Midway in the gear train of a valve drive, this part turns at 45 rpm on a fixed 3 mm hardened pin, between a shoulder at height 0 and a steel lid at 17.5 mm. It is driven 4.5 to 1 by a 12-tooth pinion of module 0.6, shifted +0.3, 19.8 mm away at 12.3 to 16.8 mm, which drops 5.2 mm to free the train for hand use; a wheel under that pinion leaves 6.7 mm of radius here from 4.3 to 12.3 mm. It drives a 51-tooth wheel of module 0.8, shifted -0.3, 25.2 mm away at 0.5 to 4.5 mm, whose own pinion leaves 17.9 mm of radius higher up; the motor's rated torque, losses ignored, gives 49.6 N at the input teeth, and 10,000 are needed a year without gear cutting.

The two meshes lie at opposite ends of the pin, so this is a wheel on top of a long pinion. The wheel has 54 teeth of module 0.6 and is 3.6 mm thick. Its underside is at 13.2 mm, and the sliding pinion's top drops to 11.6 mm, so 1.6 mm of air parts them in hand use.

The lower pinion has 12 teeth of module 0.8. So few teeth would be undercut without a shift of about 0.3, which they have. Its tip radius of 5.84 mm clears the neighbouring wheel by 0.9 mm. The teeth run down to the shoulder, so the pinion itself carries the gear.

The output force is 49.6 × 16.2 / 4.8 = 167 N. Over 4 mm of width that is 167 / (4 × 0.8) = 52 MPa before the tooth-form factor, which raises it about threefold. That is too much for moulded acetal, so the gear is pressed and sintered in steel. A low 8 mm hub meets the lid and leaves 0.4 mm of end play.

The model, in build123d:

```python
"""Third gear. The pin's shoulder, height 0 in the brief, lies at z = 32 here."""

import math
from build123d import *

PLATE_Z = 49.5
PLATE_T = 2.5
PLATE_TOP = PLATE_Z + PLATE_T
MODULES, WHEELS, PINION, SHIFT = (0.5, 0.5, 0.6, 0.8, 1, 1.5), (42, 51, 54, 51, 54, 66), 12, 0.3
AXLES = {1: (3, 26, 35.6), 2: (3, 26, 33), 3: (3, 26, 32), 4: (4, 30, 32), 5: (6, 35, 27)}  # pin, its length, top of its boss
GEAR_TOP = PLATE_Z - 0.4
GEAR_PLAY = 0.06
WHEEL_Z = {1: (45, 48), 2: (41.5, 44.3), 3: (45.2, 48.8), 4: (32.5, 36.5), 5: (38.5, 44)}


def polar(r, angle, origin=(0, 0)):
    return origin[0] + r * math.cos(math.radians(angle)), origin[1] + r * math.sin(math.radians(angle))


def circle(d, at=(0, 0)):
    return Pos(*at) * Face(Wire.make_circle(d / 2))


def drafted(sketch, z0, z1, angle=0):
    """The sketch extruded from z0 to z1; its sides lean in by angle on the way."""
    solids = [Solid.extrude(Pos(0, 0, z0) * face, (0, 0, z1 - z0)) for face in sketch.faces()]
    if angle:
        start = Plane((0, 0, z0), z_dir=(0, 0, z1 - z0))
        solids = [s.draft([f for f in s.faces() if abs(f.normal_at().Z) < 0.01], start, angle) for s in solids]
    return solids[0] if len(solids) == 1 else Compound(solids)


def teeth(module, count, shift, backlash=0.1):
    """A 20 degree involute gear with round roots and a tooth on +x; backlash in modules."""
    alpha, pitch = math.radians(20), module * count / 2
    base, tip, root = pitch * math.cos(alpha), pitch + module * (1 + shift), pitch - module * (1.25 - shift)
    involute = lambda a: math.tan(a) - a
    half = lambda r: math.degrees((math.pi / 2 + 2 * shift * math.tan(alpha) - backlash / 2) / count + involute(alpha) - involute(math.acos(base / r)))
    start, step, arcs = max(base, root + 0.3 * module), 360 / count, []
    flank = (start, (start + tip) / 2, tip)
    for a in (k * step for k in range(count)):
        rise, fall = [polar(r, a - half(r)) for r in flank], [polar(r, a + half(r)) for r in reversed(flank)]
        arcs += [rise, (rise[2], polar(tip, a), fall[0]), fall, (fall[2], polar(root, a + step / 2), polar(start, a + step - half(start)))]
    return Face(Wire([Edge.make_three_point_arc(*arc) for arc in arcs]))


def compound_gear(n, pinion, *hubs, backlash=0.1, play=GEAR_PLAY):
    """Gear n: a wheel, a pinion between two heights, and hubs (diameter, from, to, draft) that take the end play."""
    with BuildPart() as gear:
        add(drafted(teeth(MODULES[n - 1], WHEELS[n - 1], -SHIFT, backlash), *WHEEL_Z[n]))
        add(drafted(teeth(MODULES[n], PINION, SHIFT, backlash), *pinion))
        for d, *reach in hubs:
            add(drafted(circle(d), *reach))
        Hole((AXLES[n][0] + play) / 2, PLATE_TOP)
    return gear.part


result = compound_gear(3, (AXLES[3][2], WHEEL_Z[3][0]), (8, WHEEL_Z[3][1], GEAR_TOP, 10))
```
